Design the coloured plate that fills the robot's face and holds its distance sensor square to the front. It is put in from above by hand; 200 a year, indoors, no load but handling.

Datum: the sensor board's front face, midway between its two cans; x across, y up, z forward. The board is 45 × 20 and 1.6 thick. The cans are 16 mm across, 12 long, at x ±13. A crystal, 11.05 × 4.65 and 3.5 high, lies at x 0, y 7.5. Four soldered pins at 2.54 pitch stand 1.5 high and 1.8 wide at y −8.7.

In the head, the front wall's inner face is at z 6.8. Its window is 51 wide, open at the top, with its lower edge at y −11.8. The plate stands on a ledge at y −12.8, and the head's rim is at y 14. Side walls are at x ±31.2; the front corners between are cut at 45°, from x ±27.25 on the front wall's inner face. Behind the plate rails reach in to x ±24.9 at z −0.2. A second pair reaches in to x ±20.5 at z −1.9, behind the sensor board, and catches its edges from y −6.5 up.

The slot between rails and front wall is 7 mm deep, and I fill it with a plate 6.6 mm thick. It can tilt by less than 1° there. The sensor is squared by the plate's flat back and the second rails: they leave its board 8.7 − 6.6 − 1.6 = 0.5 mm at most, over 16.5 mm of height, so it tilts by less than 2°. The bores only place the cans; alone they would let them tilt by about 4°. The bores are 16.5 mm, 0.25 mm clear all round, with a small lead-in at the back.

The plate is 53.8 mm wide and 26.6 high. It overlaps the window by 1.4 mm at each side and by 1 mm below, and the head's cut corners let it shift sideways by less than 0.8 mm, so no gap shows, and it ends 0.2 mm under the rim.

The sensor board should lie flat on its back. Two blind pockets make that possible: one 4.1 mm deep for the crystal, which leaves 2.5 mm of front, and one 2.1 mm deep for the soldered pins. Neither shows from outside.

It is printed in orange PLA on its back, so the bores stand upright and come out round. As it bears nothing, 15 % infill is enough.

The part in FreeCAD (millimetres):

```python
"""Face plate."""

import FreeCAD as App
import Part
from FreeCAD import Vector

PLAY = 0.2
LEAD_IN = 0.4
BODY = 66
WALL = 1.8
BASE_Z = 52.4
BASE_H = 25
HEAD_H = 32.6
SEAM_Z, INSIDE = BASE_Z + BASE_H, BODY / 2 - WALL
TOP_Z = SEAM_Z + HEAD_H
FACE_W, FACE_Z, FACE_BACK = 53.8, 83.2, -24.4
FACE_T, FACE_H, EYE_BORE = FACE_BACK + INSIDE - PLAY, TOP_Z - FACE_Z - PLAY, 16.5
EYE_Z = 96
EYE_PITCH = 26
CRYSTAL = (11.05, 4.65, 3.5)
CRYSTAL_Y = 7.5
SENSOR_TAIL_Y, SENSOR_TAIL_D, SENSOR_TAIL_H, RELIEF_PLAY = -8.7, 1.8, 1.5, 0.6  # the header's soldered ends on the cans' side
PITCH = 2.54
SIDES = (1, -1)


def slot(centres, width, y, depth):
    """A slot along x, from z = 0 up, with its round ends' centres this far apart."""
    x, r = centres / 2, width / 2
    edges = [
        Part.LineSegment(Vector(-x, y - r, 0), Vector(x, y - r, 0)).toShape(),
        Part.Arc(Vector(x, y - r, 0), Vector(x + r, y, 0), Vector(x, y + r, 0)).toShape(),
        Part.LineSegment(Vector(x, y + r, 0), Vector(-x, y + r, 0)).toShape(),
        Part.Arc(Vector(-x, y + r, 0), Vector(-x - r, y, 0), Vector(-x, y - r, 0)).toShape(),
    ]
    return Part.Face(Part.Wire(edges)).extrude(Vector(0, 0, depth))


eyes = [Vector(s * EYE_PITCH / 2, 0, 0) for s in SIDES]

x, low = FACE_W / 2, FACE_Z - EYE_Z
high = low + FACE_H
outline = Part.makePolygon([
    Vector(-x + 1, low, 0),
    Vector(x - 1, low, 0),
    Vector(x, low + 1, 0),
    Vector(x, high, 0),
    Vector(-x, high, 0),
    Vector(-x, low + 1, 0),
    Vector(-x + 1, low, 0),
])
plate = Part.Face(outline).extrude(Vector(0, 0, FACE_T))
plate = plate.makeChamfer(LEAD_IN, [e for e in plate.Edges if abs(e.CenterOfMass.z) < 1e-6])

for eye in eyes:
    plate = plate.cut(Part.makeCylinder(EYE_BORE / 2, FACE_T, eye))
    plate = plate.cut(Part.makeCone(EYE_BORE / 2 + LEAD_IN, EYE_BORE / 2, LEAD_IN, eye))

# room for the sensor's crystal
length, width = (size + 2 * RELIEF_PLAY for size in CRYSTAL[:2])
plate = plate.cut(slot(length - width, width, CRYSTAL_Y, CRYSTAL[2] + RELIEF_PLAY))

# and for the soldered ends of its header
plate = plate.cut(slot(3 * PITCH, SENSOR_TAIL_D + 4 * RELIEF_PLAY, SENSOR_TAIL_Y, SENSOR_TAIL_H + RELIEF_PLAY))

result = plate.removeSplitter()
Part.show(result)
```
